- Keeps a rubber track from walking off the outer end of its pulley. It must come off with a hex key, so that the track can slide off.
- The same part serves the driven pulley and the idler, two of each per robot.
- Datum: the pulley's axis and end face.
- Pulley: pilot 28.7 across and 1.5 high; three M3 threads on a 21 radius at 60, 180 and 300 degrees.
- Idler: a 4 mm locking rod passes through on a 19 radius, at 0, 120 or 240 degrees.
- Track: its outer ribs run at a radius of 34.6. Skid turns push it sideways with up to 50 N.
- A fixed plate stands 4.5 from the end face; the screw heads are 1.65 high.
- Grit. 600 a year.

The side push is small, so a flat disc is enough. It is laser cut from 1.5 mm aluminium and tumbled, because the track rubs along its edge.

The disc is 72 across. Its radius of 36 stands 1.4 above the track's outer ribs, so the track can't climb over it. With the screw heads it takes 1.5 + 1.65 = 3.15 of the 4.5 mm in front of the fixed plate and leaves 1.35 for grit and end play.

The 29 bore drops over the pilot with 0.3 of play. The pilot takes the radial load and centres the disc, and the three screws only clamp. Their holes are 3.4. Three more holes, of 4.5, pass the locking rod. The driven pulley doesn't need them, but one pattern for both saves a second part and a mix-up at the depot.

CAD program (build123d, mm):

```python
"""Pulley flange."""

import math
from build123d import *

CLEAR = {3: 3.4, 4: 4.5, 5: 5.5, 6: 6.6, 8: 8.4, 10: 10.3}  # clearance holes
SKIN_T = 1.5  # sheet thickness
FLANGE_D = 72
FLANGE_BORE = 29
FLANGE_SCREWS_R = 21
FLANGE_SCREWS = 3
HOLD_BACK_R = 19


def polar(radius, angle):
    return radius * math.cos(math.radians(angle)), radius * math.sin(math.radians(angle))


FLANGE_HOLES = [polar(FLANGE_SCREWS_R, 60 + 360 * k / FLANGE_SCREWS) for k in range(FLANGE_SCREWS)]
HOLD_BACKS = [polar(HOLD_BACK_R, 360 * k / FLANGE_SCREWS) for k in range(FLANGE_SCREWS)]

with BuildPart() as flange:
    with BuildSketch():
        Circle(FLANGE_D / 2)
        for spots, d in (([(0, 0)], FLANGE_BORE), (FLANGE_HOLES, CLEAR[3]), (HOLD_BACKS, CLEAR[4])):
            with Locations(spots):
                Circle(d / 2, mode=Mode.SUBTRACT)
    extrude(amount=SKIN_T)

result = flange.part
```
